The last shaft in a robot's wrist leads from a mitre gear to the reducer that turns the tool flange. Its datum is the point where the mitre gears' axes cross.

- Mitre gear: 20 mm bore with a keyway, 20 to 47 mm; its teeth push it toward the reducer
- Ball bearing 25 × 62 × 17: 107 to 124 mm
- Reducer: its face is at 179 mm; its input has a 20 mm bore, 28 mm deep, with a keyway, and its own bearings, which can take the gear's thrust
- Tolerances must not clamp the shaft against the reducer; end play of up to 0.5 mm is allowed
- Keys are 6 mm wide
- Peak torque: 46 N m, reversing, up to 2,530 rpm, in grease
- Required: 60 a year

One bearing at the middle and the reducer's own at the end are enough to carry this shaft, so it needs just one bearing seat. I turn it from tempered 42CrMo4, with milled keyways and ground seats.

Its diameters step up from the gear's end: 20 mm under the gear, 25 from 47 to 124 mm, then a 32 mm collar. The first step stops the gear, and the collar stops the bearing. Bearing and gear are both pressed on from the same end.

The collar ends at 178.7 mm, 0.3 short of the reducer's face. The 20 mm journal beyond it ends at 206 mm, 1 short of the bore's bottom. The mitre's thrust can close the first gap; the collar then bears on the reducer's input, which takes it.

Both keyways are 25 mm long, which the gear's 27 mm and the reducer's 28 just allow. The peak puts 4.6 kN on each key, about 80 MPa on the straight part of the flank.

CAD program (FreeCAD, mm):

```python
"""J6 input shaft."""

import FreeCAD as App
import Part
from FreeCAD import Vector


class HEAD:
    face = 185
    web = 124


class J6_RV:
    flange = (52, 64)
    length = 70


class SMALL_MITRE:
    toe = 20
    back = 47
    bore = 20


RING_FIT = 0.012  # of the one ring of a small ball bearing that is pressed; it takes 0.010 of a C3 clearance of 0.013 to 0.028
SEAT = 20 + RING_FIT  # m5, of gears and bearings on the wrist's shafts


class KEY:
    w = 6
    length = 25
    sunk = 3.5


def revolved(points):
    """A solid about z through (r, z) points."""
    outline = [Vector(r, 0, z) for r, z in points]
    half = Part.Face(Part.makePolygon(outline + outline[:1]))
    return half.revolve(Vector(0, 0, 0), Vector(0, 0, 1), 360)


def profile(start, *steps, edge=0.5):
    """(r, z) points from z = start through (diameter, end) steps, corners chamfered."""
    points, z = [], start
    radii = [d / 2 for d, end in steps]
    for k, (r, (d, end)) in enumerate(zip(radii, steps)):
        first = k == 0 or r - radii[k - 1] > edge
        last = k == len(steps) - 1 or r - radii[k + 1] > edge
        points += [(r - edge, z), (r, z + edge)] if first else [(r, z)]
        z = end
        points += [(r, z - edge), (r - edge, z)] if last else [(r, z)]
    return points


def keyway(d, z):
    """The cutter of a round-ended keyway in the +x side of a shaft, its middle at z."""
    x, r, half = d / 2 - KEY.sunk, KEY.w / 2, (KEY.length - KEY.w) / 2
    low, high = z - half, z + half
    slot = Part.Wire([
        Part.LineSegment(Vector(x, r, low), Vector(x, r, high)).toShape(),
        Part.Arc(Vector(x, r, high), Vector(x, 0, high + r), Vector(x, -r, high)).toShape(),
        Part.LineSegment(Vector(x, -r, high), Vector(x, -r, low)).toShape(),
        Part.Arc(Vector(x, -r, low), Vector(x, 0, low - r), Vector(x, r, low)).toShape(),
    ])
    return Part.Face(slot).extrude(Vector(KEY.w, 0, 0))


J6_FACE = HEAD.face + J6_RV.flange[1]  # the reducer's output
J6_SOCKET = 28  # depth of the keyed bore in its input
J6_INPUT = profile(SMALL_MITRE.toe, (SEAT, SMALL_MITRE.back), (SEAT + 5, HEAD.web), (32, J6_FACE - J6_RV.length - 0.3), (SEAT, J6_FACE - J6_RV.length + J6_SOCKET - 1))
J6_INPUT_KEYS = [(SMALL_MITRE.bore, (SMALL_MITRE.toe + SMALL_MITRE.back) / 2), (20, J6_FACE - J6_RV.length + (J6_SOCKET - 1) / 2)]

shaft = revolved([(0, J6_INPUT[0][1]), *J6_INPUT, (0, J6_INPUT[-1][1])])
for d, z in J6_INPUT_KEYS:
    shaft = shaft.cut(keyway(d, z))

result = shaft.removeSplitter()
Part.show(result)
```
